Casts and supports on a dental articulator are held by a screw turned by hand. This part is the grip on that screw, one above the upper frame and one beneath the lower.

- The screw is steel. Its head is a hexagon, 8 mm across flats and 4.5 mm high, with a groove 1.1 mm wide and 6.4 mm in diameter starting 1.6 mm above its bearing face.
- The head's bearing face must reach the frame; the grip must not hold it off.
- Round the upper seat the frame's surface lies only 0.3 mm below the bearing face.
- Below the lower seat there are 14.5 mm to the bench, and fingers must get in.
- Hand torque is about 1 N m, with wet hands.
- Up to 35 mm across is free.
- 8,000 a year.

Two grips per instrument justify a mould, and moulding over the screw's head saves a joint. I use glass-filled nylon, PA6-GF30: it grips the hexagon against turning and fills the groove against pulling off.

At 25.5 mm across, 1 N m needs about 40 N from each of two fingers, and 18 shallow flutes give wet hands a hold. The height is 6.3 mm, so the lower knob leaves 8 mm above the bench.

The underside is flush with the head's bearing face. Nothing projects below it, so steel meets the frame, and the rim passes over the upper surface with its 0.3 mm in hand.

Between hub and rim the underside is cored 3.7 mm deep, to avoid a thick disc that would sink. The hub is 12.6 mm across, which leaves about 1.7 mm of plastic at the hexagon's corners. The outside is drafted by 1.5 degrees.

The part in FreeCAD (millimetres):

```python
"""Plate knob."""

from math import cos, radians, sin, tan

import FreeCAD as App
import Part
from FreeCAD import Vector

KNOB_D, KNOB_H, KNOB_FLUTES, FLUTE_D = 25.5, 6.3, 18, 4.5
STUD_HEX, STUD_HEAD, STUD_GROOVE = 8, 4.5, (1.6, 1.1, 6.4)  # the groove's start, width and diameter

ORIGIN, Z = Vector(0, 0, 0), Vector(0, 0, 1)


def slope(degrees):
    return tan(radians(degrees))


def outline(corners):
    """A face through (x, z, radius) corners."""
    points = [Vector(x, 0, z) for x, z, radius in corners]
    bends = []
    for i, corner in enumerate(points):
        radius = corners[i][2]
        before = (points[i - 1] - corner).normalize()
        after = (points[(i + 1) % len(points)] - corner).normalize()
        half = before.getAngle(after) / 2
        start = corner + before * (radius / tan(half))
        middle = corner + (before + after).normalize() * (radius / sin(half) - radius)
        end = corner + after * (radius / tan(half))
        bends.append((start, middle, end))
    edges = []
    for i, (start, middle, end) in enumerate(bends):
        if corners[i][2]:
            edges.append(Part.Arc(start, middle, end).toShape())
        edges.append(Part.LineSegment(end, bends[(i + 1) % len(bends)][0]).toShape())
    return Part.Face(Part.Wire(edges))


def turned(profile):
    """A solid of revolution about z, from (r, z, radius) corners."""
    return outline(profile).revolve(ORIGIN, Z, 360)


def make_knob_stud():
    """The hexagon and its groove key the knob; its own face bears on the member, so no plastic is clamped."""
    start, width, d = STUD_GROOVE
    r = STUD_HEX / cos(radians(30)) / 2
    corners = [Vector(r * cos(radians(a)), r * sin(radians(a)), 0) for a in range(0, 360, 60)]
    head = Part.Face(Part.makePolygon(corners + corners[:1])).extrude(Vector(0, 0, STUD_HEAD))
    base = Vector(0, 0, start)
    groove = Part.makeCylinder(STUD_HEX, width, base).cut(Part.makeCylinder(d / 2, width, base))
    return head.cut(groove)


d = KNOB_D
height = KNOB_H
flutes = KNOB_FLUTES
flute_depth = 0.6
hub_d = 12.6
recess_d = 8.6
stud = make_knob_stud()

lean, inside, roof, well = height * slope(1.5), d / 2 - flute_depth - 1.7, height - 2.6, recess_d / 2
coring = [(hub_d / 2, 0, 0), (hub_d / 2 + 0.12, roof, 0.7), (inside - 0.12, roof, 0.7), (inside, 0, 0)]
recess = [(well, height, 0), (well - 0.2, height - 0.9, 0.4), (well - 0.8, height - 0.9, 0), (well - 1.8, height - 0.4, 1), (0, height - 0.4, 0)]

flute = Part.makeCone(FLUTE_D / 2, FLUTE_D / 2 + lean, height, Vector(d / 2 + FLUTE_D / 2 - flute_depth, 0, 0))
flute_cutters = [flute.rotated(ORIGIN, Z, (i + 0.5) * 360 / flutes) for i in range(flutes)]

# half a pitch round, the seam of the rim falls in a flute
body = turned([(0, 0, 0), *coring, (d / 2, 0, 0), (d / 2 - lean, height, 0.8), *recess])
body = body.rotated(ORIGIN, Z, 180 / flutes)

result = body.cut(flute_cutters).cut(stud)
Part.show(result)
```
